- Movable rear jaw of a circuit board clamp. It is pushed by hand to the board's size, then locked with a key.
- Two per machine, 600 a year.
- Datum: deck surface under the middle of the face toward the board; x along the bar, y away from the board, z up.
- Guides: four fixed steel rods along y, 5.95 mm across, at x ±47 and ±97, z 11. Travel up to 232 mm.
- Board: 1.6 mm thick, up to 280 mm along x, underside at z 19. Board and parts weigh up to 10 N, shared with the opposite jaw, which presses with up to 11 N.
- Steel strips 3 mm high lie on the deck in its path.
- Tape lane blocks stand at x ±167; the key must get in between.
- Locking must not mark the rods, or the bar will stick later.

The bar needs straight, parallel bores and a clean ledge, so it is milled from 6061; 600 a year don't justify a die.

Only the outer two rods guide it. Their bores are reamed to 6.0 mm, and the inner two are opened to 6.2 mm, because four close bores would bind on the slightest error of pitch. With 21 mm of bore on rods 194 mm apart the bar still cocks if pushed at one end, so it has to be moved at its middle.

The ledge is 3 mm wide and 2 mm deep at z 19. The board's edge bears on the shoulder over its full thickness, and its top stays 0.4 mm below the bar's. The underside is at z 4, 1 mm over the strips.

An M5 screw with a brass tip goes in from each end and presses on the outer rod without scoring it. Its head sits in a 9 mm deep recess. The bar is 264 mm long, which leaves 35 mm at each end for the key. The screw holes are drilled before the rod bores are reamed, so no burr is left inside.

CAD program (OpenSCAD, mm):

```openscad
// Sliding bar.

$fn = 96;

eps = 0.01;
sides = [-1, 1];
pitch = 0.8;
counterbore = 10;
bar_h = 21;
ledge = 2;
rod_h = 11;
rod_bore = 6;
rod_free = 6.2;
rod_d = rod_bore - 0.05;
rod_x = [-97, -47, 47, 97];
slider_w = 21;
slider_x = 132;
slider_recess = 9;
screw_d = 5;
screw_length = 25;
screw_seat = rod_x[3] + rod_d / 2 + screw_length;

module bar() {
    rotate([90, 0, 90])
        linear_extrude(2 * slider_x, center = true)
            polygon([
                [0, 4], [slider_w, 4], [slider_w, bar_h],
                [3, bar_h], [3, bar_h - ledge], [0, bar_h - ledge]
            ]);
}

module rod_hole(d, x) {
    translate([x, -eps, rod_h])
        rotate([-90, 0, 0])
            cylinder(d = d, h = slider_w + 2 * eps);
}

// Tapped hole for a screw, reaching into the outer rod's bore
module tap(side) {
    translate([side * screw_seat, slider_w / 2, rod_h])
        rotate([0, -side * 90, 0])
            cylinder(d = screw_d, h = screw_length + 3 * pitch);
}

module head_recess(side) {
    translate([side * (slider_x - slider_recess), slider_w / 2, rod_h])
        rotate([0, side * 90, 0])
            cylinder(d = counterbore, h = slider_recess + eps);
}

module sliding_bar() {
    difference() {
        bar();
        for (i = [0, 3]) rod_hole(rod_bore, rod_x[i]);  // the outer rods guide it
        for (i = [1, 2]) rod_hole(rod_free, rod_x[i]);
        for (side = sides) {
            tap(side);
            head_recess(side);
        }
    }
}

sliding_bar();
```
